Please design the lid that closes the underside of a small servo. Take the centre of the case's lower face as datum, z up; the lid may reach down to z = -5. The case is 40 x 20 mm with 1.5 mm corners.

The end of a motor, 14.6 mm across at x = -9.4, hangs to z = -2.8. A circuit board, x 0 to 18.5 and 16.8 mm wide, has its underside at z = 5.0 and must be held up against the case; its long edges are free at x = 4.1 and 13.6.

Four screws, 2 x 28 mm, with heads 4 mm across and 1.3 mm high, pass at (±17.4, ±7.3). They must reach z = 25, pull with 150 N each, and may not stand below the lid. Each has a sealing ring of 0.5 mm cord on its shank. A gasket of 0.8 mm cord seals the joint. Rain and dust stay out. 12,000 a year, in white.

A shallow tray with posts and seats suits moulding, and PA6-GF30 keeps its shape under four screws at 150 N. It is 4.3 mm deep with a 1 mm floor, which leaves 0.5 mm under the motor.

The corners are notched 1.4 mm deep, so the 1.3 mm heads stay above the base and the screw tips reach z = 25.1. Above each head a seat 2.8 mm across and 0.7 mm deep holds the sealing ring against the shank. The groove in the rim is 0.62 mm deep and squeezes the 0.8 mm gasket by 0.18 mm. Its inner wall is opened round the screws.

Four posts, about 1.6 mm thick, rise into the case at the board's free edges. They end 0.35 mm below the board's nominal underside. Each carries a pip 0.6 mm high and 0.6 mm across at its foot, which overlaps the board by 0.25 mm and gives way as the lid is screwed on. Pips that just touch the board at nominal size would not always hold it up: a post 0.1 mm short under a board 0.1 mm thin would leave it 0.2 mm loose. With the overlap, the pips still press by 0.05 mm there. Where a post is 0.1 mm long and the board 0.1 mm thick, they give way by 0.45 mm, and the post itself stays 0.15 mm clear of the board, so the joint still closes.

The model, in build123d:

```python
"""Bottom cover. Here z = 0 is its underside; the case's lower face, the brief's datum, lies at z = BASE_H."""

from build123d import *

LENGTH = 40
WIDTH = 20
CORNER_R = 1.5
BASE_H = 4.3
DRAFT = 0.5
INSIDE_R = 0.35
LONG_X, LONG_Y = 17.4, 7.3  # the four long screws
TOP_X = 4.1
CORNERS = [(sx * LONG_X, sy * LONG_Y) for sx in (1, -1) for sy in (1, -1)]
FLOAT = 0.05
PIP_H, PIP_D, PIP_OVERLAP = 0.6, 0.6, 0.25  # the posts' pips: height, width at the foot, and overlap with the board, by which they give way
CHAMBER_W = 16.9
POCKET_H = 6
FLOOR_T, BASE_EDGE_R, NOTCH_R, NOTCH_H = 1, 0.7, 2.15, 1.4
TRAY_L, TRAY_W, BLOCK_R, LONG_HOLE_D, BASE_RELIEF_R = 35.4, 15.4, 3, 2.2, 1.4
BOARD_POST_D, BOARD_POST_X = 1.6, (TOP_X, 13.6)  # posts under the board
GROOVE_L = 39
GROOVE_W = 19
GROOVE_R = 1.3
GROOVE_B = 0.95
GROOVE_H = 0.62
LONG_GLAND_D = 2.8
LONG_GLAND_H = 0.7
BOARD_T = 1
BOARD_Z = BASE_H + POCKET_H - BOARD_T
UP = (Align.CENTER, Align.CENTER, Align.MIN)
DOWN = (Align.CENTER, Align.CENTER, Align.MAX)


def level(z):
    return Plane.XY.offset(z)


def corner_cuts(r, spots=CORNERS):
    """The corners of the case, each with its long screw's place, rounded on the inner side at a radius r about the screw."""
    with BuildSketch() as cuts:
        for x, y in spots:
            reach = WIDTH / 2 - r
            with Locations((x + reach * x / abs(x), y + reach * y / abs(y))):
                RectangleRounded(WIDTH, WIDTH, r)
    return cuts.sketch


def sharp_corners(face):
    """The vertices of a face at which its outline kinks."""
    def kinks(vertex):
        spot = Vector(vertex)
        ways = [e.tangent_at(end) for e in face.edges() for end in (0, 1) if (e.position_at(end) - spot).length < 1e-5]
        return abs(ways[0].dot(ways[1])) < 0.99
    return [v for v in face.vertices() if kinks(v)]


with BuildPart() as tray:
    with BuildSketch(level(BASE_H)):
        RectangleRounded(LENGTH, WIDTH, CORNER_R)
    extrude(amount=-BASE_H, taper=2 * DRAFT)
    fillet(tray.edges().group_by(Axis.Z)[0], BASE_EDGE_R)
    extrude(corner_cuts(NOTCH_R), amount=NOTCH_H, mode=Mode.SUBTRACT)
    # Groove for the lower gasket, opened round the screws
    with BuildSketch(level(BASE_H)):
        RectangleRounded(GROOVE_L, GROOVE_W, GROOVE_R)
        with BuildSketch(mode=Mode.SUBTRACT):
            Rectangle(GROOVE_L - 2 * GROOVE_B, GROOVE_W - 2 * GROOVE_B)
            add(corner_cuts(BASE_RELIEF_R), mode=Mode.SUBTRACT)
    extrude(amount=-GROOVE_H, mode=Mode.SUBTRACT)
    with BuildSketch(level(BASE_H)) as hollow:
        Rectangle(TRAY_L, TRAY_W)
        with Locations(*CORNERS):
            Circle(BLOCK_R, mode=Mode.SUBTRACT)
        fillet(sharp_corners(hollow.face()), 1.2 * INSIDE_R)
    extrude(amount=FLOOR_T - BASE_H, taper=DRAFT, mode=Mode.SUBTRACT)
    fillet(tray.edges().filter_by_position(Axis.Z, FLOOR_T - 0.01, FLOOR_T + 0.01), INSIDE_R)
    # Posts that enter the middle case and carry the board on their pips
    spots = [(x, side * (CHAMBER_W - BOARD_POST_D) / 2) for x in BOARD_POST_X for side in (1, -1)]
    with Locations(*[(x, y, FLOOR_T) for x, y in spots]):
        Cone(BOARD_POST_D / 2 + FLOAT, BOARD_POST_D / 2 - 2 * FLOAT, BOARD_Z + PIP_OVERLAP - PIP_H - FLOOR_T, align=UP)
    with Locations(*[(x, y, BOARD_Z + PIP_OVERLAP) for x, y in spots]):
        Cone(PIP_D / 2, PIP_D / 4, PIP_H, align=DOWN)
    with Locations(*[(x, y, NOTCH_H) for x, y in CORNERS]):
        Cylinder(LONG_HOLE_D / 2, BASE_H, align=UP, mode=Mode.SUBTRACT)
        Cylinder(LONG_GLAND_D / 2, LONG_GLAND_H, align=UP, mode=Mode.SUBTRACT)

result = tray.part
```
